Strings and scraps of plastic fall past the bed of a large printer onto the chamber floor, and a loose tray there should catch them and be pulled out through the front doors each week for emptying. From the middle of the flat floor, the lift's plates leave 452 mm free to each side, the front frame tube begins 638 mm forward and a cable cover 440 mm back, and the lowered bed stops 99 mm above the floor. The tube's top lies 1.5 mm below the floor's. The bed reaches 575 mm to each side and 625 mm forward and back, the side walls stand 659 mm out and the closed doors 682 mm forward. The chamber reaches 70 °C, the scraps weigh next to nothing, and 150 trays are needed a year.

The tray should cover as much floor as one person can still draw out and carry. It is a pan of 860 x 1110 mm folded from 1 mm DC01 sheet, which 70 °C doesn't affect. It weighs about 1.03 m² x 7.85 kg/m² = 8.1 kg.

The width leaves 22 mm to the lift's plates on each side, so the tray slides out without catching. With its rear edge 5 mm in front of the cable cover, it reaches 675 mm forward, over the frame tube and 7 mm short of the closed doors, so a hand finds the rim as soon as they open. The underside is flat and has no feet, as the tray only rests on the floor.

A tray 1000 mm long, which left a hand's room behind the frame tube, would end 60 mm inside the bed's front edge, and what falls past that edge would land beside it. At 1110 mm the tray reaches 50 mm past the edge.

To the sides, the lift's plates keep the tray 145 mm inside the bed's edges. So two more of the nozzle's purge bins, 130 x 270 mm and 40 mm deep, are asked of that bin's designer. They stand loose under the side gaps, 525 to 655 mm from the middle: one 135 to 405 mm forward on the left, the other as far back on the right. With the bed raised, they are lifted out after the tray. The nozzle's own bin already stands front right, and rear left the bed's cable chain comes down to 13 mm above the floor. Even with these bins, scraps land under that chain, on and round the lift's plates and behind the cable cover, where no tray catches them, so these places must be vacuumed at each weekly emptying.

A 20 mm rim on all four sides keeps the scraps in while the tray is carried and stiffens the thin sheet. It stays 79 mm below the lowered bed. The folds stop 2 mm short of the corners, so the bends don't meet. Laser and press brake need no dedicated tool for 150 a year, and powder coating protects the steel. Hands draw and carry the tray by its rim, where a raw laser-cut edge of 1 mm could cut them, so the cut edges are deburred before coating.

The part in CadQuery (millimetres):

```python
"""Debris tray, about its own middle, which lies 120 mm forward of the floor's; it rests on z = 0. Its cut edges are deburred before coating."""

import cadquery as cq

THIN = 1  # sheet thickness; every inside bend radius is one thickness
TRAY = (860, 1110, 20)  # its length reaches 50 past the bed's front edge


def fold(w, length, deep, t):
    """A sheet with its two edges along Y folded up."""
    outside = (
        cq.Workplane("XY")
        .box(w, length, deep, centered=(True, True, False))
        .edges("|Y").edges("<Z").fillet(2 * t)
    )
    inside = (
        cq.Workplane("XY", origin=(0, 0, t))
        .box(w - 2 * t, length, deep, centered=(True, True, False))
        .edges("|Y").edges("<Z").fillet(t)
    )
    return outside.cut(inside)


def pan(w, h, deep, t):
    """A sheet on z = 0 with its four edges folded up."""
    sides = fold(w, h - 4 * t, deep, t)
    ends = fold(h, w - 4 * t, deep, t).rotate((0, 0, 0), (0, 0, 1), 90)
    return sides.union(ends)


result = pan(*TRAY, THIN)
```
